This part closes the inner end of a hull robot's hollow roller and carries that end on a fixed 10 mm axle, through a bought plain bush 12 mm across and 14 mm long with an 18 x 1 mm flange. The roller tube is 75 mm outside and 71 mm inside; its end has a notch 10 mm wide and 11 mm deep, and two opposite 8 mm holes 17 mm from the end, a quarter turn from the notch. The foam inside has a 1 mm end disc that starts 19 mm from the tube's end and must be kept there, a soft 105 mm sleeve outside, which covers the two holes, must not creep off, and a fixed support leaves 6 mm beyond the end at the axle. The roller floods with sea water, the bush carries up to 27 N when the robot stands on deck, and dealers must be able to open the roller without spoiling it; 2,000 a year.

A roller that dealers open again should not be glued, so this cap snaps in. At 2,000 a year a two-plate mould in ASA forms bush seat, key and catches in one piece.

The skirt is 70.5 mm at its root, a slip fit in the 71 mm bore, and reaches 19 mm in, where it stops the foam. A 9.7 mm key in the tube's notch takes the torque. Two 10 mm wide spring fingers carry barbs that stand 0.7 mm beyond the bore and catch in the holes. Bending them that far over 14 mm strains their curved roots, 2.35 mm thick, by about 1.4 %, which ASA bears in a snap that is opened a few times. In a sharp corner, where a mould leaves a radius of about 0.1 mm, the strain would peak at some 2.5 times that, 3.5 %, which is past ASA's yield at about 3 %, and the fingers could crack. Their roots are therefore rounded by 0.5 mm inside and out, which keeps the peak to about 1.5 times, 2.1 %, and the slots beside them run 1 mm into the flange, so that the fingers' sides have no corner where they bend most. Outside, the rounding reaches 0.25 mm past the tube's bore, so the tube's designer is asked to chamfer the bore's edge at this end by 0.5 mm, which clears it even when the cap lies to one side. With the soft sleeve pushed back off the holes, pressing both fingers in through them lets the cap go.

The 84 mm flange stands 4.5 mm above the tube and holds the sleeve. Flange, 1 mm boss and the bush's flange take 5.5 of the 6 mm. The bush seat is cored small and reamed, and twelve 4 mm holes let water in and out.

The part in build123d (millimetres):

```python
"""End cap. A keyed slip fit; two spring fingers catch in the tube's holes, through which they are pressed to let go.
z = 0 is the flange's outer face, and z runs into the tube, whose end lies at z = CAP_T. TUBE_X and FLOAT_X count from the robot's middle."""

import math
from build123d import *

DRAFT, SHUT_OFF = 0.6, 3.1  # degrees: on plastic, and where a mould's halves shut on each other
SLOPE, SHUT_SLOPE = math.tan(math.radians(DRAFT)), math.tan(math.radians(SHUT_OFF))
TUBE_D = 75
TUBE_WALL = 2
TUBE_X = 7.5
KEY_W = 10
KEY_H = 6
CATCH_X = 17
CAP_D, CAP_T = 84, 3.5
FLOAT_X = 27.5
SEPARATOR_T = 1
BUSH_D = 12
BUSH_LONG = 14
CAP_BOSS = 1
FINGER_R = 0.5  # at the skirt's root, where the spring fingers bend; a chamfer of 0.5 on the tube's bore clears it


def turned(*profile):
    """A body of revolution about z, from (radius, z) corners."""
    with BuildPart() as body:
        with BuildSketch(Plane.XZ):
            with BuildLine():
                Polyline(*profile, close=True)
            make_face()
        revolve(axis=Axis.Z)
    return body.part


def pad(long, wide, root, tip, r=0):
    """A drafted block along z: long x wide at its root, smaller at its tip."""
    less = abs(tip - root) * SLOPE
    with BuildPart() as block:
        for z, off in ((root, 0), (tip, less)):
            with BuildSketch(Plane.XY.offset(z)):
                RectangleRounded(long - 2 * off, wide - 2 * off, r - off) if r else Rectangle(long - 2 * off, wide - 2 * off)
        loft(ruled=True)
    return block.part


TUBE_BORE = TUBE_D - 2 * TUBE_WALL
BARB_Z, BARB_WINDOW = CAP_T + CATCH_X - 3.1, (6.5, 2.8)


def barb_cores():
    """The two blades that reach the end cap's barbs through its flange; their backs and sides lean, to shut on the core."""
    with BuildPart() as blades:
        for z in (0, BARB_Z + 0.3):
            with BuildSketch(Plane.XY.offset(z)):
                with Locations((0, TUBE_BORE / 2 - 0.7 + z * SLOPE)):
                    Rectangle(BARB_WINDOW[0] - 2 * z * SHUT_SLOPE, BARB_WINDOW[1] - z * (SLOPE + SHUT_SLOPE), align=(Align.CENTER, Align.MIN))
        loft(ruled=True)
        mirror(about=Plane.XZ)
    return blades.part


r, top, hub = TUBE_BORE / 2, CAP_T + FLOAT_X - SEPARATOR_T - TUBE_X, BUSH_LONG - CAP_BOSS
with BuildPart() as cap:
    add(turned((BUSH_D / 2, -CAP_BOSS), (9, -CAP_BOSS), (9.2, 0), (CAP_D / 2 - 1, 0), (CAP_D / 2, 1), (CAP_D / 2, CAP_T), (r - 0.25, CAP_T), (r - 0.45, top - 1), (r - 1, top), (r - 2.4, top),
               (r - 2.6, CAP_T), (9.2, CAP_T), (9, hub), (BUSH_D / 2, hub)))
    fillet([e for e in cap.edges().filter_by(GeomType.CIRCLE) if round(e.center().Z, 2) == CAP_T and r - 3 < e.radius < r], FINGER_R)  # the skirt's root, inside and out
    with Locations((r, 0)):
        add(pad(3, KEY_W - 0.3, CAP_T - 1, CAP_T + KEY_H))
    with GridLocations(13.5, 2 * r - 3, 2, 2):  # slots beside the fingers; they run 1 into the flange, past the roots
        add(pad(3.5, 6, top, CAP_T - 1), mode=Mode.SUBTRACT)
    add(barb_cores(), mode=Mode.SUBTRACT)
    with BuildSketch(Plane.YZ):
        Polygon((r - 1.2, BARB_Z), (r + 0.7, BARB_Z), (r + 0.7, BARB_Z + 0.6), (r - 1.2, top - 0.2), align=None)
        mirror(about=Plane.YZ)
    extrude(amount=2, both=True)
    for radius in (20, 27):  # flood holes
        with PolarLocations(radius, 6, 30):
            Hole(2)

result = cap.part
```
